- Purpose: gives the locating ball bearing of a servo motor a seat that stays tight when its aluminium end shield is hot.
- Datum: front face of the bearing's outer ring, z = 0, positive rearward.
- Bearing 6206: 62 mm outside, z = 0 to 16; its outer ring is 51.7 mm inside.
- Shield: die-cast aluminium hub, 74 mm outside, bored to suit this part. Its rear face is at z = 15.75.
- A flat plate presses on the bearing's rear face, which must stand proud of everything else.
- A circlip, 40 mm across when opened, passes through from the front.
- The ring must be stopped toward the front. Temperature 5 to about 100 °C at the hub.
- 5,000 a year.

Between 20 and 100 °C aluminium outgrows a 62 mm steel ring by 62 × 80 × 10e-6 = 0.05 mm, enough to let it creep. A steel sleeve moves most of the problem to a joint that can have more grip. The bearing's own fit still loosens a little: with 4 mm of aluminium at 70 GPa round 2 mm of steel at 210 GPa, the sleeve takes 280 / (280 + 420) = 0.4 of the shrink, so when the hot hub gives up 0.05 mm, the bore springs open by 0.4 × 0.05 = 0.02 mm. The plate's pressure on the outer ring has to keep it from creeping then.

- It is C45, turned from tube and ground. The outside is 66.09 mm for a 66 mm bore: 0.09 mm of shrink grip, of which the hot casting gives up about 0.05.
- The wall is 2 mm, and the hub keeps 4 mm round it.
- A 1.5 mm lip with a 55 mm bore stops the outer ring, clears the inner one and lets the circlip pass.
- The sleeve ends at z = 15.45, which is 0.3 mm below the hub's face, so the plate touches only the bearing.
- The outside has a 0.5 mm lead-in at the lip's end, and the bore has one at its mouth. The bore is honed back to size after shrinking.

CAD program (build123d, mm):

```python
"""Front bearing sleeve.

z = 0 is the lip's front face, 1.5 mm in front of the brief's datum; z runs rearward. Sizes that end in _AT are distances behind the motor's mounting face.
"""

import math
from build123d import *

LEAD_IN = 0.5
FRONT_BEARING, FRONT_BEARING_AT = (30, 62, 16, 40.3, 9.5), 6
RETAINER_AT = FRONT_BEARING_AT + FRONT_BEARING[2]
NIP = 0.25  # the outer ring stands so far proud of the hub, so that the retainer clamps it
HUB_FACE_AT = RETAINER_AT - NIP
FRONT_SLEEVE = (66, 55, 1.5)
SLEEVE_GRIP, SLEEVE_SINK = 0.09, 0.3  # at 100 C the castings give up 0.05 of this grip
FRONT_SLEEVE_AT = FRONT_BEARING_AT - FRONT_SLEEVE[2]


def half_section(points, rounds=(), radius=0):
    """The face for a revolve about z, from (radius, z) corners; those numbered in rounds are filleted."""
    with BuildSketch() as face:
        Polygon(*points, align=None)
        if rounds:
            fillet([v for v in face.vertices() if any(math.dist((v.X, v.Y), points[k]) < 1e-6 for k in rounds)], radius)
    return Plane.XZ * face.sketch


FRONT_SLEEVE_L = HUB_FACE_AT - SLEEVE_SINK - FRONT_SLEEVE_AT


def sleeve_profile(bearing, sleeve, length):
    """(radius, z) of the outside and of the inside, each from the mouth to the lip."""
    outside, lip_bore, lip = sleeve
    r, bore = (outside + SLEEVE_GRIP) / 2, bearing[1] / 2
    return [(r, length), (r, LEAD_IN), (r - LEAD_IN, 0)], [(bore + LEAD_IN, length), (bore, length - LEAD_IN), (bore, lip), (lip_bore / 2, lip), (lip_bore / 2, 0)]


bearing = FRONT_BEARING
sleeve = FRONT_SLEEVE
length = FRONT_SLEEVE_L

outside, inside = sleeve_profile(bearing, sleeve, length)
with BuildPart() as seat:
    revolve(half_section(outside[::-1] + inside), Axis.Z)

result = seat.part
```
